Job: hold a flat inductive switch on an aluminium frame profile, where it reports that a slide has reached one end of its stroke.

Take the profile's outer face as x = 0. Its slot, 8.2 mm wide, runs along y with its middle at z = 0, and takes M5 nuts anywhere. The switch is 26 mm long in y, 18 mm high and 5.5 mm thick, centred on z = 0. It has two sunk holes for M3, 16 mm apart along y, and its lead leaves downward. It senses any metal up to 5 mm away. The target is the slide's bracket, whose face passes at x 11.

There is no load beyond vibration. 600 a year, in a moulding shop with oil mist.

The 11 mm between profile and bracket must hold plate, switch and sensing gap. A 3.04 mm plate puts the switch's face at 8.5 mm and leaves 2.5 mm of air, half the sensing range, so neither a touch nor a missed signal is close.

That thickness also gives an M3 thread six turns, so the switch screws straight into the plate without nuts behind it. Two M5 screws go into slot nuts 40 mm apart. Their heads clear the switch's ends by about 2 mm, and the whole plate can be shifted along the slot to set the switching point.

It is laser-cut from S235, tapped and zinc-plated, 54 x 44 mm with 4 mm corners. The lower part runs down to z −32 behind the lead.

The part in FreeCAD (millimetres):

```python
"""Switch plate."""

import FreeCAD as App
import Part
from FreeCAD import Vector

STRIP = 3.04
CLEAR = {3: 3.4, 4: 4.5, 5: 5.5, 6: 6.6, 8: 9, 10: 11}
EAST = Vector(1, 0, 0)
SWITCH_PLATE_L = 54
SWITCH_PLATE_H = 44


def slab(x0, x1, y0, y1, z0, z1):
    return Part.makeBox(x1 - x0, y1 - y0, z1 - z0, Vector(x0, y0, z0))


def rounds(points, way, d, length):
    return [Part.makeCylinder(d / 2, length, Vector(*p), way) for p in points]


def drilled(shape, points, way, d, depth):
    return shape.cut(rounds(points, way, d, depth))


FLAT_SWITCH_SCREW, SWITCH_PLATE_SCREW = 8, 20

plate = slab(0, STRIP, -SWITCH_PLATE_L / 2, SWITCH_PLATE_L / 2, 12 - SWITCH_PLATE_H, 12)
plate = plate.makeFillet(4, [e for e in plate.Edges if e.BoundBox.XLength > STRIP / 2])
plate = drilled(plate, [(0, s * SWITCH_PLATE_SCREW, 0) for s in (-1, 1)], EAST, CLEAR[5], STRIP)
plate = drilled(plate, [(0, s * FLAT_SWITCH_SCREW, 0) for s in (-1, 1)], EAST, 3, STRIP)

result = plate
Part.show(result)
```
